- Removable cover over the opening in a rover's sloping rear end, through which one reaches the fan and wiring.
- Datum: middle of the seat's upper edge; "down" is along the slope.
- The seat lies 3 mm below the finished surface, between two banks that rise at 46°. At the seat it is 234 wide at the top and 149 wide 190 mm down.
- The opening runs from 12 to 176 down, 159 wide at the top and 101 at the bottom.
- A foam frame in a groove round it stands 1 mm proud and must be pressed flush.
- Eight M4 threads: x ±94, ±92, ±81, ±68 at 12, 64, 116 and 168 down.
- Rain runs over it, and people lean on it.
- Five a year.

It only has to be flat, stiff and flush, so it is a plain 3 mm sheet of 5052, laser cut and powder coated. The thickness fills the seat's depth and brings the top level with the slope.

The outline tapers with the banks, from 233 mm wide at the top to 147 at the bottom, and leaves about 0.7 mm at each side. Corners have an 8 mm radius.

The eight holes are 4.5 mm. Along the sides the screws are never more than about 54 mm apart, which keeps the sheet down on the foam; the widest stretch without one is the 188 mm across the top. The foam lies in its groove, so the panel bears on the seat itself and tightening can't crush the seal.

The model, in build123d:

```python
"""Tail panel. Closes the ramp's window; its top face is z = 0."""

from math import radians, sin, tan
from build123d import *

BOTH = (1, -1)
CLEAR = {3: 3.4, 4: 4.5, 5: 5.5, 6: 6.6, 8: 9, 10: 11}  # clearance holes
CREASE_X = 120
RAMP_ANGLE = 13.5
BANK_ANGLE = 46
PANEL_T = 3
PANEL_L = 190
PANEL_CORNER = 8
PANEL_SCREWS = [(s * x, -down) for s in BOTH for x, down in ((94, 12), (92, 64), (81, 116), (68, 168))]


def mirrored(half):
    """An outline from its half at positive x."""
    return [*half, *((-x, y) for x, y in reversed(half) if x)]


def outline(points, plane=Plane.XY, radius=0):
    with BuildSketch(plane) as sketch:
        Polygon(*points, align=None)
        if radius:
            fillet(sketch.vertices(), radius)
    return sketch.sketch


def discs(points, diameter, plane=Plane.XY):
    with BuildSketch(plane) as sketch:
        with Locations(*points):
            Circle(diameter / 2)
    return sketch.sketch


def cut_holes(points, diameter, plane, depth):
    """Holes that reach depth to both sides of plane."""
    extrude(discs(points, diameter, plane), depth, both=True, mode=Mode.SUBTRACT)


def bank_x(down):
    """Half the width of the ramp's floor."""
    return CREASE_X - down * sin(radians(RAMP_ANGLE)) / tan(radians(BANK_ANGLE))


with BuildPart() as panel:
    extrude(outline(mirrored([(bank_x(down) - PANEL_T - 0.5, -down) for down in (PANEL_L, 1)]), radius=PANEL_CORNER), -PANEL_T)
    cut_holes(PANEL_SCREWS, CLEAR[4], Plane.XY, PANEL_T)

result = panel.part
```
